- Runs on a coated stainless M5 x 0.5 leadscrew and moves an aluminium block that drives two links.
- Datum: the block's lower face, on the screw's axis. The block is 9 mm high with a 9 mm bore. Two M2.5 threads open downward, 8 mm from the axis on opposite sides, 35 degrees off the block's long axis, anticlockwise seen from above.
- The block presses down with up to 820 N, held for long periods.
- Upper end of travel: a fixed ledge then lies 13.3 mm above the datum. The nut should be what meets it, just after.
- Room: 4.8 mm below the datum, 14.7 mm to each side along the block's long axis, 9.5 mm across it.
- Greased; some dust. 60 a year.

The load pushes the block downward, so the nut gets a flange under the block. The 820 N then passes face to face, and the two screws only keep the parts together and stop the round nut from turning in the block with the leadscrew.

Phosphor bronze runs well on the coated steel screw. Flange and body give 16 mm of thread, 32 turns. At about 0.27 mm of flank depth that is some 127 mm2, or 6.5 MPa, low enough for a greased thread that holds load for hours.

The body is 8.96 mm across for a sliding fit in the block, and 13 mm long. It therefore stands 4 mm above the block and reaches the ledge 0.3 mm past the end of travel, as a stop. The flange is 25 mm across to surround the screws, 3 mm thick, and flatted to 16 mm to stay inside the depth. It has two 2.9 mm clearance holes. The body, thread and flange face are turned; the flats and holes follow on the mill.

The model, in build123d:

```python
"""Lead nut."""

import math
from build123d import *

SCREW_D = 5
BLOCK_T = 16
NUT_D, NUT_L, FLANGE_D, FLANGE_T, NUT_SCREWS, NUT_SCREW_ANGLE = 9, 13, 25, 3, 8, 35  # the nut's top meets the ledge 0.3 past the upper end of its travel
LEAD_IN = 0.3
CLEAR = {1.6: 2, 2.5: 2.9, 3: 3.4, 4: 4.5, 6: 6.6}  # clearance holes


def aim(at, z, x=None):
    """The place at a point, with its z axis (and x axis) along the given directions."""
    return Location(Plane(origin=at, x_dir=x, z_dir=z))


def half_section(*points):
    """A sketch of (radius, z) points, to be revolved about z."""
    with BuildSketch(Plane.XZ) as sketch:
        Polygon(*dict.fromkeys(points), align=None)
    return sketch.sketch


def bore(at, along, d, depth, lead=0.0, far_lead=0.0, point=False):
    """The room of a hole from its mouth, with lead-in chamfers or a drill's point."""
    r = d / 2
    outline = [(0, 0), (r + lead, 0), (r, lead), (r, depth - far_lead), (r + far_lead, depth), (0, depth + 0.3 * d * point)]
    return aim(at, along) * Solid.revolve(Face(Wire.make_polygon([(x, 0, z) for x, z in dict.fromkeys(outline)])), 360, Axis.Z)


def hole(*sizes, **more):
    add(bore(*sizes, **more), mode=Mode.SUBTRACT)


SIDES = (-1, 1)


def nut_screws():
    return [(side * NUT_SCREWS * math.cos(math.radians(NUT_SCREW_ANGLE)), side * NUT_SCREWS * math.sin(math.radians(NUT_SCREW_ANGLE))) for side in SIDES]


def lead_nut_outline():
    """The flange's upper face is at z = 0."""
    r, c = NUT_D / 2 - 0.02, LEAD_IN
    return [(r - c, NUT_L), (r, NUT_L - c), (r, 0), (FLANGE_D / 2 - c, 0), (FLANGE_D / 2, -c), (FLANGE_D / 2, -FLANGE_T)]


with BuildPart() as part:
    revolve(half_section((0, NUT_L), *lead_nut_outline(), (0, -FLANGE_T)), Axis.Z)
    Box(FLANGE_D + 2, BLOCK_T, 4 * NUT_L, mode=Mode.INTERSECT)
    hole((0, 0, NUT_L), (0, 0, -1), SCREW_D, NUT_L + FLANGE_T)
    for x, y in nut_screws():
        hole((x, y, 0), (0, 0, -1), CLEAR[2.5], FLANGE_T)

result = part.part
```
